Design the right end plate of a hand-worked switch, which fixes it to a cabinet panel, earths its tie rods and carries the outer bearing of its drive. The datum is the shaft axis and the plate's inner face. The panel lies 80 mm behind the axis, with two M6 fixings 54 mm apart in height and 7 mm outboard of the datum face. A 28 mm steel journal turns through the plate and loads it with up to 2.2 kN sideways when someone hauls on the lever; the lever's socket starts 6.5 mm outboard. M5 rods pass 31.5 mm above and 38.5 mm below the axis. The housing's recess is 2 mm deep and 86.6 mm high, starts 44.8 mm in front of the axis and is open to the rear, where the housing ends 47 mm behind the axis. Two 17 mm coil springs lie on the 45° line from upper rear to lower front, 26.7 to 52.2 mm from the axis, and stand 1.5 mm through the datum face. Indoor air; 20,000 a year.

A progressive die makes this plate from 2 mm S355, which fills the recess, and zinc plating protects it and keeps the earth contact good.

Two millimetres is a thin bearing, so a collar 4 mm high is drawn outward from the sheet and ironed to 28.15 mm. With the sheet it gives 6 mm of length: 2,200 N / (28 x 6 mm) is about 13 MPa. It ends 0.5 mm short of the socket.

Behind the housing the plate steps 6.5 mm inward before the foot turns out. Without the step, the M6 centres would lie 5 mm from the upright, closer than the 6 mm radius of a washer. The foot has open slots 8 mm wide.

Two windows, 26.5 x 10.4 mm, let the springs stand into the plate's thickness. The rods pass through radial slots, 5.5 mm wide, that cover both rod distances on either side of the shaft.

The model, in CadQuery:

```python
"""Bearing plate.

The origin is on the shaft axis, in the middle of the sheet's thickness: the inner face is at z = -1.
X points down, Y to the panel and Z outboard.
"""

import math

import cadquery as cq

THROW = 45  # each side of 0
BODY = 94
FACE = BODY / 2
RODS = [(0, 31.5), (0, -38.5)]
ROD_HOLE = 5.5
PLATE_T, PLATE_H, PLATE_R, PLATE_FRONT, PLATE_CORNER = 2, 86, 3, -44.5, 2
PANEL, JOGGLE, FOOT_OUT, FOOT_CORNER = 80, 6.5, 12, 5
FOOT_SLOT, FOOT_SLOT_DEEP, FOOT_PITCH = 8, 10, 54
PLATE = [(PLATE_FRONT, 0), (FACE + 3, 0), (FACE + 3 + JOGGLE, -JOGGLE), (PANEL - PLATE_T / 2, -JOGGLE), (PANEL - PLATE_T / 2, FOOT_OUT)]
ROD_SLOT = [abs(y) for _, y in RODS]
BUSH_D = 28.15
BUSH_H = 4
SPRING_WINDOW = 10.4  # width of the window over each coil spring
LUG_W = 15
FLANK = [(7.9, 15.7, 6), (10, LUG_W / 2, 4)]
DETENTS = (-45, 135)
ROLLER_D = 10
FLANK_ALONG = (cq.Vector(*FLANK[1][:2]) - cq.Vector(*FLANK[0][:2])).normalized()
FLANK_NORMAL = cq.Vector(-FLANK_ALONG.y, FLANK_ALONG.x)
ROLLER_AT = (FLANK_NORMAL.dot(cq.Vector(*FLANK[0][:2])) + ROLLER_D / 2) / (
    FLANK_NORMAL.x * math.sin(math.radians(THROW)) + FLANK_NORMAL.y * math.cos(math.radians(THROW))
)
SLIDE_SEAT = 7.5
COIL_L = 25.5
COIL_AT = ROLLER_AT + SLIDE_SEAT + COIL_L / 2


def bent(line, thickness, radius, width):
    """A strip bent along its middle line, given as (y, z) corners."""
    path = cq.Wire.makePolygon([cq.Vector(0, y, z) for y, z in line]).fillet(radius + thickness / 2)
    return (
        cq.Workplane("XZ", origin=(0, line[0][0], 0))
        .rect(width, thickness)
        .sweep(cq.Workplane(obj=path))
    )


def make_end_plate(bore):
    plate = bent(PLATE, PLATE_T, PLATE_R, PLATE_H)
    plate = plate.edges("|Z").edges("<Y").fillet(PLATE_CORNER)
    plate = plate.edges("|Y").edges(">Z").fillet(FOOT_CORNER)
    holes = (
        cq.Workplane("XY")
        .circle(bore / 2)
        .extrude(PLATE_T, both=True)
    )
    rod_slots = (
        cq.Workplane("XY")
        .polarArray(sum(ROD_SLOT) / 2, 0, 360, 2)
        .slot2D(ROD_SLOT[1] - ROD_SLOT[0] + ROD_HOLE, ROD_HOLE)
        .extrude(PLATE_T, both=True)
    )
    foot_slots = (
        cq.Workplane("XZ", origin=(0, PANEL, 0))
        .pushPoints([(-FOOT_PITCH / 2, FOOT_OUT), (FOOT_PITCH / 2, FOOT_OUT)])
        .slot2D(2 * FOOT_SLOT_DEEP, FOOT_SLOT, 90)
        .extrude(PLATE_T)
    )
    return plate.cut(holes).cut(rod_slots).cut(foot_slots)


collar = (
    cq.Workplane("XY", origin=(0, 0, PLATE_T / 2))
    .circle((BUSH_D + PLATE_T) / 2)
    .circle(BUSH_D / 2)
    .extrude(BUSH_H)
)
windows = (
    cq.Workplane("XY")
    .polarArray(COIL_AT, DETENTS[0], 360, 2)
    .rect(COIL_L + 1, SPRING_WINDOW)
    .extrude(PLATE_T, both=True)
    .edges("|Z")
    .fillet(1)
)

result = make_end_plate(BUSH_D).union(collar).cut(windows)
```
